This lid closes the underside of a drone's slide-in battery for good. Measure in mm, x forward, z up.

- The case's rim lies at z = 5.4. Its outline runs from x = -59.4 to 23 and 18 to each side, with a slightly bowed tail and a nose narrowed to 16.3. The wall is 1.1 thick, in a flame-retardant plastic.
- Two pouch cells, 66 g together, are glued in a stack to the lid from x = -55.5 to 13.5.
- A board 0.8 thick stands across the case on the lid, its rear face at x = 16.6.
- The pack slides nose first over rails whose tops are at z = 4.25.

The lid has to resist flame, bear a drop from the user's hand, and locate itself while it is being joined. 200,000 packs a year.

The joint has to be permanent and quick, so the lid is moulded in PC-ABS V0 like the case and welded to it ultrasonically.

The plate is 1.1 mm thick, which puts its underside at z = 4.3, just above the rails. A 30° ramp under the nose lifts the pack onto them.

A ridge 0.3 mm high and 0.44 mm wide at its foot runs all round under the middle of the case's wall. It melts first and makes the weld. Three tongues, 1.2 mm high, stand inside the rim, one at the tail and two at the nose, and hold the lid in place until then. The tail one still clears the cells by 0.25 mm.

The tongues follow the inside of the wall at 0.07 mm: the tail one round both corners, cut off at x = -55.75 to clear the cells, and the nose ones round theirs as far back as x = 19. Straight tongues would hold the lid closely only toward the nose. It could slip back by over 0.3 mm and to either side by 0.4 mm, while the ridge's foot lies only 0.33 mm from the edges of the wall. Round the corners, they let it slip by no more than 0.08 mm lengthwise or to either side, and the ridge stays under the wall.

Two short ribs, 1.1 mm apart, take the board's foot with 0.15 mm on each side.

CAD program (CadQuery, mm):

```python
"""Battery lid."""

import math
import cadquery as cq

WALL = 1.1  # moulded shells
BOARD_T = 0.8
BATTERY_FRONT = 23
BATTERY_RIM = 5.4
BATTERY_PLAN = [(-60, 0, 60), (-57.4, 18, 3), (BATTERY_FRONT - 4, 18, 3), (BATTERY_FRONT, 16.3, 1.5)]
LEAD_IN = 0.8
GUARD_X = 16.6


def tan(angle):
    return math.tan(math.radians(angle))


def both(half):
    """The whole outline from the corners of its left half."""
    return [*half, *((x, -y, r) for x, y, r in reversed(half) if y)]


def inset(corners, by):
    """The outline moved inward."""
    points = [cq.Vector(x, y) for x, y, _ in corners]
    moved = []
    for k, (x, y, r) in enumerate(corners):
        u = (points[k] - points[k - 1]).normalized()
        v = (points[(k + 1) % len(points)] - points[k]).normalized()
        shift = by / (1 + u.dot(v))
        moved.append((x + (u.y + v.y) * shift, y - (u.x + v.x) * shift, max(r - by, 0.25)))
    return moved


def outline(corners, z):
    """The closed wire at height z, with an arc at each corner."""
    points = [cq.Vector(x, y) for x, y, _ in corners]
    path = cq.Workplane("XY", origin=(0, 0, z))
    for k, (p, (_, _, r)) in enumerate(zip(points, corners)):
        u = (points[k - 1] - p).normalized()
        v = (points[(k + 1) % len(points)] - p).normalized()
        half = u.getAngle(v) / 2
        start = p + u * (r / math.tan(half))
        middle = p + (u + v).normalized() * (r / math.sin(half) - r)
        end = p + v * (r / math.tan(half))
        path = path.lineTo(start.x, start.y) if k else path.moveTo(start.x, start.y)
        path = path.threePointArc((middle.x, middle.y), (end.x, end.y))
    return path.close().val()


def prism(corners, z0, z1, draft):
    """The outline drawn at z0 and extruded to z1, narrowing by the draft."""
    end = inset(corners, abs(z1 - z0) * tan(draft))
    return cq.Workplane(obj=cq.Solid.makeLoft([outline(corners, z0), outline(end, z1)], True))


def block(x0, x1, y0, y1, z0, z1):
    return cq.Workplane("XY").box(x1 - x0, y1 - y0, z1 - z0, centered=False).translate((x0, y0, z0))


def weld_ridge():
    """The energy director of the ultrasonic weld: 0.3 high, all round under the middle of the case's wall."""
    plan = both(BATTERY_PLAN)
    return prism(inset(plan, 0.33), BATTERY_RIM, BATTERY_RIM + 0.3, 30).cut(
        prism(inset(plan, 0.77), BATTERY_RIM, BATTERY_RIM + 0.3, -30)
    )


def tongues():
    """They locate the lid for welding, 0.07 inside the case's wall and round its corners; the tail one is cut off to clear the cells."""
    plan, top = inset(both(BATTERY_PLAN), WALL + 0.07), BATTERY_RIM + 1.2
    spans = (
        block(-60, -55.75, -18, 18, 0, 9)
        .union(block(19, BATTERY_FRONT, 11, 18, 0, 9))
        .union(block(19, BATTERY_FRONT, -18, -11, 0, 9))
    )
    ring = prism(plan, BATTERY_RIM, top, 0.6).cut(prism(inset(plan, 1.2), BATTERY_RIM, top, -0.6))  # the case's own draft
    return ring.intersect(spans)


under = BATTERY_RIM - WALL
lead_in = (
    block(-5, 5, -20, 20, -5, 0)
    .rotate((0, 0, 0), (0, 1, 0), -30)
    .translate((BATTERY_FRONT, 0, under + LEAD_IN))
)
lid = prism(both(BATTERY_PLAN), BATTERY_RIM, under, 3).cut(lead_in).union(tongues())
for x in (GUARD_X - 1.35, GUARD_X + BOARD_T + 0.15):
    lid = lid.union(block(x, x + 1.2, -3, 3, BATTERY_RIM, BATTERY_RIM + 1))
lid = lid.union(weld_ridge())

result = lid
```
